The lid of a cabinet for spray coating. It lets light in over the work, and comes off when an axis is serviced.

Plan datum: the middle of the base plate under the work, 70 mm right of the cabinet's own middle; x from left to right, y from front to rear.
- The walls' outer faces are at x -570 and y ±450; a 1.5 mm side cover ends at x 429.5. The lid must cover all their top edges and overhang by no more than 3 mm.
- Flat flanges, 30 mm deep, lie under the left, front and rear edges; another runs at x 292 to 328.
- M4 nuts in the flanges: x -553 and 316 at y -300, 0, 300; x -400, -125, 150, 380 at y ±433.
- A clear pane of 2.8 kg, x -505 to 255, y -385 to 385, is bonded on top and needs at least 10 mm of lap.
- One person lifts it off.
- 100 a year.

With flanges under three edges and another line of support at x 292 to 328, the lid needs no folds of its own. A flat sheet is the cheapest shape to cut, to deburr and to coat. I use 1.5 mm aluminium 5052, which comes to about 1.5 kg after cutting. With its pane the lid weighs a little over 4 kg, easy for one person.

The sheet is 1002.5 x 903 mm and overhangs the walls and the side cover by 1.5 mm on every side. The corners have a 2 mm radius. A flush sheet with 4 mm corners would not cover all the top edges: the radius would leave the walls' two left corners bare by 1.7 mm, and any scatter in the walls would bare an edge. The overhang covers the walls' corners by 1.3 mm. The lid can shift 0.75 mm on its screws, and bends that are 0.3 mm out both ways move a corner by another 0.4 mm. That makes 1.2 mm, so the corners stay covered. At the most the lid then overhangs by 1.5 + 0.75 + 0.3 = 2.55 mm, within the 3 mm.

The window is 730 x 740 mm with 20 mm corners. That gives the pane 15 mm of lap for its tape on all sides and leaves strips at least 81.5 mm wide round it. Fourteen 5.5 mm holes match the nuts. Holes of 4.5 mm would give M4 screws only 0.25 mm each way, so the spacing of two opposite rows could be out by no more than 0.5 mm. Four bends lie between the front and rear rows, and at 0.3 mm each they can add up to 1.2 mm. The 5.5 mm holes allow 1.5 mm, and the 7.6 mm head of an M4 button screw still covers them.

The model, in CadQuery:

```python
"""Roof."""

import cadquery as cq

ROOF_LAP, ROOF_R, ROOF_HOLE = 1.5, 2, 5.5  # overhang, corner radius, and holes that leave M4 screws 0.75 each way
CAB_LEFT = -568
CAB_RIGHT = 428
CAB_HALF = 448
SKIN_T = 2
THIN_T = 1.5
WALL_X = 292
SIDE_SCREW_Y = (-300, 0, 300)
LEFT_SEAM_X, WALL_SEAM_X, END_SEAM_Y = CAB_LEFT + 15, WALL_X + 24, CAB_HALF - 15
ROOF_SCREW_X = (-400, -125, 150, 380)
ROOF_WINDOW = ((-490, 240), (-370, 370))
WINDOW_R = 20


def grown(span, by):
    return span[0] - by, span[1] + by


def oblong(us, vs, r):
    """A plate over the spans us in x and vs in y, with rounded corners."""
    return (
        cq.Workplane("XY", origin=(us[0], vs[0], 0))
        .box(us[1] - us[0], vs[1] - vs[0], THIN_T, centered=False)
        .edges("|Z")
        .fillet(r)
    )


ROOF_SCREWS = [(x, y) for x in (LEFT_SEAM_X, WALL_SEAM_X) for y in SIDE_SCREW_Y] + [(x, y) for x in ROOF_SCREW_X for y in (-END_SEAM_Y, END_SEAM_Y)]

roof = oblong(grown((CAB_LEFT - SKIN_T, CAB_RIGHT + THIN_T), ROOF_LAP), grown((-CAB_HALF, CAB_HALF), SKIN_T + ROOF_LAP), ROOF_R)
roof = roof.cut(oblong(*ROOF_WINDOW, WINDOW_R))
roof = roof.cut(cq.Workplane("XY").pushPoints(ROOF_SCREWS).circle(ROOF_HOLE / 2).extrude(THIN_T))

result = roof
```
